A multicopter's motor plate is held on a thin carbon arm by two M3 × 20 countersunk screws, and this part gives each screw its thread inside the arm. The arm is a square tube, 15 mm outside with 1 mm walls, with 5 mm holes in line through its top and bottom. The plate lies on top and is 3 mm thick; the screw's head is flush with its upper face. Each screw carries 20 N of lift as well as its own tightening force, which must not crush the tube. Lead plugs of 3.8 mm diameter must pass along the tube on both sides of the part. 1,200 are needed a year.

The screw needs a thread and the tube needs a prop, so one turned aluminium sleeve does both. It enters from below. An 8 mm flange, 2 mm thick, bears on the tube's underside. The sleeve is round and gives a spanner no hold, so it is glued into the tube before the screw is driven, and can't turn with it.

The shank is 4.9 mm across, for a 5 mm hole. In the 13 mm inside width it leaves 4.05 mm on each side, enough for the 3.8 mm plugs.

The shank is 14.9 mm long, 0.1 mm less than the tube's height. The plate therefore grips the tube first, and then meets the sleeve, which takes the rest of the screw's force.

The M3 thread fills the lowest 7 mm, and the bore above it is cleared to 3.2 mm. The 20 mm screw passes 3 mm of plate and 15 mm of tube and ends level with the flange, so it uses the whole thread.

CAD program (CadQuery, mm):

```python
"""Sleeve for a screw of the motor plate. Comes up through the arm; its flange bears on the tube's underside, at z = 0."""

import cadquery as cq

M3_HOLE = 3.2  # drilled
EDGE_BREAK = 0.3
SLEEVE_D = 4.9
SLEEVE_L = 14.9
SLEEVE_FLANGE_D, SLEEVE_FLANGE, SLEEVE_THREAD = 8, 2, 7

sleeve = (
    cq.Workplane("XY")
    .circle(SLEEVE_D / 2)
    .extrude(SLEEVE_L)
    .faces("<Z")
    .workplane()
    .circle(SLEEVE_FLANGE_D / 2)
    .extrude(SLEEVE_FLANGE)
    .faces("<Z or >Z")
    .edges()
    .chamfer(EDGE_BREAK)
    .faces(">Z")
    .workplane()
    .hole(2 * 1.5)
    .faces(">Z")
    .workplane()
    .hole(M3_HOLE, SLEEVE_L + SLEEVE_FLANGE - SLEEVE_THREAD)
)

result = sleeve
```
